- Needed: 20,000 a year, one for each pair of small pliers.
- Function: the pivot. It stays still in two outer cheeks while a tongue between them swings through 25°.
- Stack, measured from mid-thickness: slot faces at ±1.5 mm, outer faces at ±3.6 mm.
- One reamer cuts a 2.5 mm hole through all three layers. The cheeks may be countersunk, up to 4 mm across.
- Running play in the tongue: no more than 0.08 mm.
- Load: 422 N across the axis in a hard squeeze, shared by both cheeks. The cheeks must also be kept from spreading.
- The ends finish flush with the head, which is ground and polished.
- The joint is hardened in oil after this part is fitted. It is never taken apart.

With one hole size through all layers, the running play has to come off the pin. The middle 3 mm is therefore 2.46 mm in diameter, 0.04 mm loose in the tongue, and the lengths in the cheeks fill their 2.5 mm holes.

Both ends flare at 90° to 3.5 mm, only 0.5 mm deep. The cones keep the cheeks from spreading and still leave 1.6 mm of straight hole in each. Overall length is 7.2 mm, flush with the head.

Double shear is 422 / (2 x 4.75) = 44 MPa, so strength doesn't call for a thicker pin.

It is cold headed from 23MnB4 wire, which suits this volume. One head is formed beforehand and the tail is swaged in place while soft. The boron steel then hardens in oil along with the joint.

CAD program (CadQuery, mm):

```python
"""Pin."""

import cadquery as cq

HEAD_T = 7.2
SLOT_H = 3
PIN_HOLE, PIN_HEAD = 2.5, 3.5  # countersunk pin, swaged tight in both cheeks and ground flush
PIN_PLAY = 0.04
TOP = HEAD_T / 2
PIN_D = PIN_HOLE - PIN_PLAY

sink = (PIN_HEAD - PIN_HOLE) / 2
upper = [
    (PIN_D / 2, SLOT_H / 2),
    (PIN_HOLE / 2, SLOT_H / 2),
    (PIN_HOLE / 2, TOP - sink),
    (PIN_HEAD / 2, TOP),
    (0, TOP),
]
lower = [(x, -z) for x, z in reversed(upper)]

pin = (
    cq.Workplane("XZ")
    .polyline(upper + lower)
    .close()
    .revolve(360, (0, 0, 0), (0, 1, 0))
)

result = pin
```
